- Holds a small rotary stage, axis horizontal, at the end of a platform.
- Datum: the stage's axis and its mounting face; y is down, and x runs to the right seen from behind.
- Stage: four M3 screws from behind at (−5.75, 18), (17, 16), (17, −23), (1.5, −23.5); 2.5 mm dowels at (18.7, 1) and (2, −18.5). A turning 24 mm lock ring stands 3 mm out of its back, and a 16 mm shaft runs on through the ring to the load.
- Two screws inside the stage, at (1.2, 31.4) and (8.8, 31.4), must be reached through this part.
- The platform's end face is 6 mm behind the mounting face and spans y = 51 to 57. It has M3 threads at x = −18, 0, 18 and 3 mm dowels at x = ±9, all at y = 54.
- Load: 0.6 kg, 63 mm behind the mounting face; torque 0.8 N m.
- −40 to +30 °C.
- Three a year.

The two mounting faces are parallel and 6 mm apart, so a flat 6 mm plate does the job. It is milled from 6061-T6, 50 mm wide and 89 mm high. The overhung load bends it by 5.9 N x 60 mm x 54 mm/(69,000 x 900) = 0.0003 rad, under 0.02°. That stays constant as the stage turns, so alignment removes it.

A 26 mm bore right through the plate lets the shaft pass and clears the lock ring by 1 mm all round. All screws are countersunk, from behind for the stage and from the front for the platform. The plate runs 2 mm past the platform's underside; without that, the 6.7 mm countersinks would break through its edge.

One platform dowel has a round hole and the other a short slot, so spacing errors do not jam them. Two 4.5 mm holes let a key through to the inner screws.

CAD program (CadQuery, mm):

```python
"""Upright. Drawn in the elevation stage's axes: the stage lies on z = 0."""

import cadquery as cq

SLIP = 0.02  # play of a pilot or a dowel
SMALL_DOWEL = 2.5
CLEAR = {2: 2.2, 2.5: 2.7, 3: 3.4, 4: 4.5, 5: 5.5}
SINK = 2.24  # ISO 10642 head, in diameters
BOARD_HOLES = [(17, -3.8), (17, 3.8)]
EL_BOARD_X = 5
EL_BOARD_Y = 14.4
EL_MOUNTS = [(-5.75, 18), (17, 16), (17, -23), (1.5, -23.5)]
EL_DOWELS = [(18.7, 1), (2, -18.5)]
PLATFORM_T = 6
AXIS_H = 57  # elevation axis over the platform's underside
UPRIGHT_W, UPRIGHT_T, UPRIGHT_TOP, UPRIGHT_BORE = 50, 6, 30, 26
UPRIGHT_SCREWS, UPRIGHT_DOWELS = (-18, 0, 18), (-9, 9)
UPRIGHT_TOE, UPRIGHT_SLOT, KEY_HOLE_D = 2, 3.8, 4.5  # run past the platform's underside, second dowel's slot, way to the stage's inner screws

EL_BOARD_SCREWS = [(EL_BOARD_X + y, EL_BOARD_Y + x) for x, y in BOARD_HOLES]
UPRIGHT_FOOT_Y = AXIS_H - PLATFORM_T / 2

plate = (
    cq.Workplane("XY")
    .moveTo(0, (AXIS_H + UPRIGHT_TOE - UPRIGHT_TOP) / 2)
    .rect(UPRIGHT_W, AXIS_H + UPRIGHT_TOE + UPRIGHT_TOP)
    .extrude(-UPRIGHT_T)
    .faces(">Z")
    .workplane(origin=(0, 0, 0))
    .pushPoints([(0, 0)])
    .hole(UPRIGHT_BORE)
    .pushPoints([(UPRIGHT_DOWELS[1], UPRIGHT_FOOT_Y)])
    .slot2D(UPRIGHT_SLOT, 3 + SLIP)
    .cutThruAll()
    .pushPoints([(x, UPRIGHT_FOOT_Y) for x in UPRIGHT_SCREWS])
    .cskHole(CLEAR[3], SINK * 3, 90)
    .pushPoints([(UPRIGHT_DOWELS[0], UPRIGHT_FOOT_Y)])
    .hole(3 + SLIP)
    .pushPoints(EL_BOARD_SCREWS)
    .hole(KEY_HOLE_D)
    .pushPoints(EL_DOWELS)
    .hole(SMALL_DOWEL + SLIP)
    # seen from below, y runs the other way
    .faces("<Z")
    .workplane(origin=(0, 0, 0))
    .pushPoints([(x, -y) for x, y in EL_MOUNTS])
    .cskHole(CLEAR[3], SINK * 3, 90)
)

result = plate
```
